This plate joins a drone's arms, legs and electronics inside a sealed hull, 38 mm below a second plate. Datum: centre, nose toward −y, mm.

- Each 45° arm line: clamp bolts M4 at radii 67 and 115, 22 either side; 4 mm dowel at radius 67; paired plugs, together 16 along the line and 26 across, rising at radius 46.
- Leg sockets: M4 at (±82, ±39.3), (±87.1, ±28.5). Legs of 18 pass at (±108, ±45), leaning 18.7° outward, 25° off the x axis.
- M3: hull (±26, 76), (±22, −103); circuit board (±19, ±47).
- Damper necks of 6: radius 28, on the axes.
- Leads: mains, 26.5 wide, from y −43 to −84; feeds (0, 46); signals (±48, 0); 12 mm grommet (0, −106).

Nuts cannot be reached later. Hull inside: 240 × 250. Lift: 128 N per arm, 693 from centre. Fifty a year.

Each arm brings 128 N × 0.693 m = 89 N m to the centre. Two plates with mid-planes 40 mm apart carry that as 2.2 kN of pull in this one. Even 100 mm of net width at 2 mm thick would see only 11 MPa, so 2 mm of 6061-T6 is enough, and the plate can be opened freely for plugs and leads.

It is laser cut flat, 228 × 232 mm, with its corners cut off square to the arms. The nuts are out of reach once the hull is on, so they are clinched in: 5.4 mm holes for the 24 M4, 4.2 mm for the M3. These holes are drilled in a jig.

The plug windows are 21 × 30 mm, which leaves 2 to 3 mm round each pair. The legs pass through notches 19.5 mm wide that run out through the plate's side edges. Edges are tumbled and the plate is anodised.

The part in CadQuery (millimetres):

```python
"""Bottom plate."""

import math
import cadquery as cq

ARM_Z = 410  # arm and boom axes above the floor
CLAMP_R = (67, 115)  # the two saddles of a root clamp
CLAMP_BOLT = 22
PLATE_T, PLATE_Z = 2, 19
BOTTOM_PLATE = (114, 116, 124)
POWER_SCREW = (19, 47)
BRANCH_R = 46
FEED = (4.5, 46)
DAMPER_R = 28
DAMPER_NECK = 6
BELLY = [(-50, 78, 112, 127, 7), (-29, 118, 126, 141, 10), (-26, 122, 127.5, 143, 11), (-22, 123.5, 128, 144, 11), (0, 124, 128, 144, 11)]
KEEL_Z = -44
BELLY_SCREWS = [(26, 76), (-26, 76), (22, -103), (-22, -103)]
PAYLOAD_LEADS = [(0, -106, KEEL_Z), (-71, -58, BELLY[0][0])]
GROMMETS = {"aerial": (4, 2.5, 1, 6.5, 1.2), "belly": (6, 4, 1.5, 9, 1.5), "plate": (12, 8, 2, 15, 2)}  # hole, bore, panel, flange, its thickness
SKID_X = 222
SKID_Z = 18
TEE_Y = 98
LEG_D = 18
LEG_TILT = 18.7
LEG_AZIMUTH = 25
SOCKET_BOLT = (-19, 6)
CLINCH = {3: (4.2, 6.3, 1.5), 4: (5.4, 7.9, 2)}  # a clinch nut's hole, body and height
SIDES = (1, -1)
CORNERS = [(1, 1), (-1, 1), (-1, -1), (1, -1)]


def polar(r, angle):
    return r * math.cos(math.radians(angle)), r * math.sin(math.radians(angle))


def turned(point, angle):
    c, s = polar(1, angle)
    return point[0] * c - point[1] * s, point[0] * s + point[1] * c


def four(x, y):
    return [(sx * x, sy * y) for sx, sy in CORNERS]


ARM_ANGLES = (45, 135, 225, 315)
LEG_RUN = math.tan(math.radians(LEG_TILT))  # outward for each mm down
LEG_HEAD = (SKID_X - polar(LEG_RUN * (ARM_Z - SKID_Z), LEG_AZIMUTH)[0], TEE_Y - polar(LEG_RUN * (ARM_Z - SKID_Z), LEG_AZIMUTH)[1])
LEG_ANGLES = (LEG_AZIMUTH, 180 - LEG_AZIMUTH, 180 + LEG_AZIMUTH, -LEG_AZIMUTH)
CLAMP_BOLTS = [turned((r, s * CLAMP_BOLT), a) for a in ARM_ANGLES for r in CLAMP_R for s in SIDES]
DOWELS = [polar(CLAMP_R[0], a) for a in ARM_ANGLES]
DAMPERS = [polar(DAMPER_R, a - 45) for a in ARM_ANGLES]


def by_legs(out, across=0):
    """A point beside each leg's head, in plan."""
    return [(x + turned((out, across), a)[0], y + turned((out, across), a)[1]) for (x, y), a in zip(four(*LEG_HEAD), LEG_ANGLES)]


SOCKET_BOLTS = [p for s in SIDES for p in by_legs(SOCKET_BOLT[0], s * SOCKET_BOLT[1])]
FRAME_SCREWS = CLAMP_BOLTS + SOCKET_BOLTS


def octagon(w, l, facet, r):
    """The body's plan: a rectangle with a facet square to each arm."""
    reach = facet * math.sqrt(2)
    points = [(w, reach - w), (reach - l, l), (l - reach, l), (-w, reach - w), (-w, w - reach), (l - reach, -l), (reach - l, -l), (w, w - reach)]
    return cq.Workplane("XY").polyline(points).close().extrude(PLATE_T).edges("|Z").fillet(r)


def window(w, l, r):
    """A cutter for a rounded rectangular opening."""
    return cq.Workplane("XY").rect(w, l).extrude(PLATE_T).edges("|Z").fillet(r)


PRESSED_HOLES = [(CLINCH[4][0], FRAME_SCREWS), (CLINCH[3][0], DOWELS + BELLY_SCREWS + four(*POWER_SCREW))]

plate = octagon(*BOTTOM_PLATE, 6)
for a in ARM_ANGLES:
    plate = plate.cut(window(21, 30, 3).translate((BRANCH_R, 0, 0)).rotate((0, 0, 0), (0, 0, 1), a))
plate = plate.cut(window(27, 60, 4).translate((0, -64, 0)))
plate = plate.cut(window(22, 14, 4).translate((0, FEED[1], 0)))
for x in (48, -48):
    plate = plate.cut(window(18, 22, 5).translate((x, 0, 0)))
for (x, y), a in zip(by_legs(LEG_RUN * PLATE_Z + 7), LEG_ANGLES):
    plate = plate.cut(cq.Workplane("XY").slot2D(34, LEG_D + 1.5, a).extrude(PLATE_T).translate((x, y, 0)))
for d, spots in (*PRESSED_HOLES, (DAMPER_NECK, DAMPERS), (GROMMETS["plate"][0], [PAYLOAD_LEADS[0][:2]])):
    plate = plate.cut(cq.Workplane("XY").pushPoints(spots).circle(d / 2).extrude(PLATE_T))

result = plate
```
